A bracket must hold the flat inductive sensor that tells a press control when a slide is home. It sits on a steel stop, 15 mm thick, whose top rear edge is the datum; that edge has a 4 mm chamfer and an M5 thread square to it, at 45°, 10.35 mm outboard of the slide's flank. The sensor measures 16 × 8 × 4.7 mm, with one M3 screw 12 mm from its front end. It belongs with its front end 23 mm ahead of the datum, its underside 8 mm above it, and its sensing face 1 mm from the flank, within its 2 mm range. At home an arm passes 20 mm above the stop at the sensor's front end, and higher further back. Below that front end lies the slide's gib, which ends 3 mm ahead of the stop and stands 3 mm higher than its top. Make 500 a year, for oily and dusty dies.

One screw has to fix the bracket in two directions, so I let it hook over the stop. It rests on the top and reaches 15.5 mm down the rear face, and the slanting M5 screw pulls it against both. A 3 mm radius inside the hook stays clear of the stop's chamfer.

The sensor stands on a ledge 8 mm up, against a 5 mm wall with a tapped M3 hole. The wall is on the sensor's outer side, so nothing stands between sensor and flank. The bracket is 14.7 mm wide and 16 mm high above the stop, under the arm, with its rear top corner clipped.

The 5.5 mm screw hole gives ±0.25 mm to set the gap with a feeler gauge, which is little but enough around 1 mm. I mill it from C45, then tumble and oil it.

CAD program (CadQuery, mm):

```python
"""Sensor mount. Origin at the stop's top rear corner, in the middle of the mount's width."""

import cadquery as cq

CLEAR = {5: 5.5, 6: 6.6, 8: 9, 10: 11, 12: 13.5}
edge = 1
base_l = 190
rear_x = 175
rear_t = base_l - rear_x
sensor_h = 8
sensor_t = 4.7
sensor_screw_x = -11
ledge_z, ledge_w, mount_wall = 8, 5, 5
mount_w = ledge_w + mount_wall + sensor_t
mount_x, mount_z = (-23, 9), (-15.5, ledge_z + sensor_h)
mount_clip, nose_z, nose_r, hook_r = 16, 5.5, 4.5, 3
mount_screw_y = -2  # from the mount's middle
mount_seat = 4
mount_cbore_d = 9

SLANT = cq.Plane(origin=(0, mount_screw_y, 0), xDir=(1, 0, -1), normal=(1, 0, 1))

(x0, x1), (z0, z1) = mount_x, mount_z
hook = [
    (x0, nose_z),
    (-rear_t, nose_z),
    (-rear_t, 0),
    (0, 0),
    (0, z0),
    (x1, z0),
    (x1, z1 - mount_clip),
    (x1 - mount_clip, z1),
    (x0, z1),
]
mount = (
    cq.Workplane("XZ")
    .polyline(hook)
    .close()
    .extrude(mount_w / 2, both=True)
    .edges(cq.selectors.NearestToPointSelector((-rear_t, 0, nose_z)))
    .fillet(nose_r)
    .edges(cq.selectors.NearestToPointSelector((0, 0, 0)))
    .fillet(hook_r)
    .edges("|Y and <X")
    .fillet(edge)
)

ledge = (
    cq.Workplane("XY")
    .box(-2 * x0, ledge_w, z1, centered=(True, False, False))
    .translate((0, -mount_w / 2, ledge_z))
)
sensor = (
    cq.Workplane("XY")
    .box(-2 * x0, sensor_t, z1, centered=(True, False, False))
    .translate((0, mount_w / 2 - sensor_t, ledge_z))
)
sensor_screw = (
    cq.Workplane("XZ", origin=(sensor_screw_x, 0, ledge_z + sensor_h / 2))
    .circle(3 / 2)
    .extrude(mount_w, both=True)
)
mount = mount.cut(ledge).cut(sensor).cut(sensor_screw)

seat = cq.Workplane(SLANT).workplane(offset=mount_seat)
mount_cbore = seat.circle(mount_cbore_d / 2).extrude(mount_w)
mount_screw = seat.circle(CLEAR[5] / 2).extrude(-mount_w / 2)
mount = mount.cut(mount_cbore).cut(mount_screw)

result = mount
```
